We bolt a servo motor to the back of a cast frame, and its shaft has to line up with a spindle bored from the same side. The frame's bore is larger than the motor's spigot, so we need something to centre the one in the other.

Take the frame's machined motor face as datum. In it is a recess of 140 H7, 8 mm deep, ending on a shoulder round a 130 mm bore. The motor's spigot is 114.3 mm across and 3.2 mm high. The motor's flange must seat on the frame's face and nowhere else; its own screws carry torque and weight. The shaft should lie within 0.05 mm of the bore's axis. A coupling 81 mm across is already on the shaft when the motor goes in. The place is dry and slightly oily. We need 150 a year.

The part only locates, so it is a plain ring, and its fits are the whole job. I turn it from C45 tube, with bore and outside cut in one chucking so that they are concentric.

Each ring is turned to its place and marked for it: its outside is 0.01 to 0.02 mm smaller than the measured recess, and its bore 0.01 to 0.02 mm larger than the measured spigot. The model shows the ring for nominal sizes, with 0.015 mm of play at each fit: the outside is 139.985 mm for the 140 recess and the bore is 114.315 mm for the 114.3 spigot.

One size for all rings would not do. With 0.03 mm of play at each fit the motor can sit 0.03 mm off the axis at nominal sizes. A recess at the top of its H7 adds 0.02, and a spigot at the bottom of the usual h7 adds another 0.018. The shaft could then lie 0.068 mm off the axis, 0.018 too far, even before the ring's own tolerances. With 0.015 mm of play for all it could still lie 0.053 off.

The motor adds its own error: on a usual flange the shaft may run out 0.1 mm against the spigot, which puts it another 0.05 off. No ring can mend that, so I ask whoever orders the motor to order it with reduced run-out, 0.05 mm on the dial gauge, or 0.025 off. The two fits add at most 0.02, and the shaft lies at most 0.045 mm off, which leaves 0.005 for the ring's own eccentricity. A replacement motor needs its own ring. Both still go together by hand.

The ring is 7.9 mm high in a recess of 8. It rests on the shoulder and stays 0.1 mm below the frame's face, so the motor's flange bears on the casting. The 81 mm coupling passes through the bore with more than 16 mm all round. Chamfers of 0.5 mm on all four edges lead the ring into the frame and the spigot into the ring.

CAD program (CadQuery, mm):

```python
"""Motor ring. Centres the motor's spigot in the bore that the boring bar came in by.

z = 0 is the face that rests on the recess's shoulder, 8 mm inside the frame's motor face; +z points out to the motor.
"""

import cadquery as cq

# Nominal sizes. Each ring is turned to the measured width of its own recess and spigot.
MOTOR_RING = (140, 8)
SPINDLE_SERVO_SPIGOT = 114.3
SNUG = 0.015  # play at each fit, 0.01 to 0.02

bore = SPINDLE_SERVO_SPIGOT + SNUG
outside = MOTOR_RING[0] - SNUG
high = MOTOR_RING[1] - 0.1
lead_in = 0.5

result = (
    cq.Workplane("XY")
    .circle(outside / 2)
    .circle(bore / 2)
    .extrude(high)
    .edges("%CIRCLE")
    .chamfer(lead_in)
)
```
